This is the thigh of one middle leg in a gravity-driven walker, between a hip block with its shoulder 27 mm below the hip axis and a knee block with its shoulder 285 mm below. Each block enters it with a 23.7 mm square plug, 69 mm long at the hip and 30 mm at the knee. A cross-piece to the twin leg is fixed against its inboard side from 48 to 98 mm down, and steel trim plates, 20 mm wide and 4 mm thick, lie on both sides from 102 to 236 mm. A hard landing bends it with up to 41 N m at the lower end, always pulling the rear side, and rubber stops strike its front and rear faces in turn. Four are needed a year.

Flat faces suit the cross-piece, trim plates and stops, so I use stock square tube in 6063-T6, 30 mm outside with a 3 mm wall. It is sawn, milled to 258 mm and drilled; no forming is needed.

Bending does not set the wall: 41 N m over about 2.1 cm³ at the screw holes is under 20 MPa. The 3 mm gives the trim plates' M3 screws six pitches of thread without inserts.

The knee block is held by two screws through the rear wall, 8 and 22 mm from the end, because that wall is the one pulled. At the top, two holes reamed to 5.03 mm run right through for the cross-piece's dowels, 54 and 90 mm below the axis. Its screws pass through 5.5 mm holes between them.

CAD program (FreeCAD, mm):

```python
"""Inner thigh."""

import FreeCAD as App
import Part
from FreeCAD import Vector

THIGH = 390
CLEAR = {3: 3.4, 4: 4.5, 5: 5.5, 6: 6.6}
SLIP = 0.03
THIGH_TUBE, THIGH_CORNER = 30, 5
THIGH_WALL = 3
SPIGOT_SCREWS = (8, 22)  # from the shoulder, on the rear face
HUB_DROP = 27
BRIDGE_SCREWS, BRIDGE_DOWELS = (66, 79), (54, 90)  # the dowels run through hub and tube, and keep both inner knees on one axis
BRIDGE_DOWEL = 5
TRIM_TOP = 102
TRIM_BOTTOM = 236
TRIM_SCREW_END = 12
HEAD_TOP = 105
THIGH_LENGTH = THIGH - HUB_DROP - HEAD_TOP
REAR = Vector(-1, 0, 0)
RIGHT = Vector(0, -1, 0)


def through(at, out, d, depth):
    return Part.makeCylinder(d / 2, depth, Vector(*at), out * -1)


def rounded_bar(size, corner, top, length):
    bar = Part.makeBox(size, size, length, Vector(-size / 2, -size / 2, -top - length))
    upright = [e for e in bar.Edges if e.BoundBox.ZLength > length / 2]
    return bar.makeFillet(corner, upright)


def leg_tube(size, corner, wall, top, length, holes):
    outside = rounded_bar(size, corner, top, length)
    inside = rounded_bar(size - 2 * wall, corner - wall, top, length)
    tube = outside.cut(inside)
    for hole in holes:
        tube = tube.cut(hole)
    return tube.removeSplitter()


def rear_holes(size, wall, end, way):
    return [through((-size / 2, 0, end + way * s), REAR, CLEAR[5], wall) for s in SPIGOT_SCREWS]


TRIM_SCREWS = (TRIM_TOP + TRIM_SCREW_END, TRIM_BOTTOM - TRIM_SCREW_END)
THIGH_END_HOLES = rear_holes(THIGH_TUBE, THIGH_WALL, HEAD_TOP - THIGH, 1)
INNER_THIGH_HOLES = [
    *THIGH_END_HOLES,
    *[through((0, s * THIGH_TUBE / 2, -drop), Vector(0, s, 0), CLEAR[5], THIGH_WALL) for drop in BRIDGE_SCREWS for s in (-1, 1)],
    *[through((0, -THIGH_TUBE / 2, -drop), RIGHT, BRIDGE_DOWEL + SLIP, THIGH_TUBE) for drop in BRIDGE_DOWELS],
    *[through((0, s * THIGH_TUBE / 2, -drop), Vector(0, s, 0), 3, THIGH_WALL) for drop in TRIM_SCREWS for s in (-1, 1)],
]


def make_inner_thigh():
    return leg_tube(THIGH_TUBE, THIGH_CORNER, THIGH_WALL, HUB_DROP, THIGH_LENGTH, INNER_THIGH_HOLES)


result = make_inner_thigh()
Part.show(result)
```
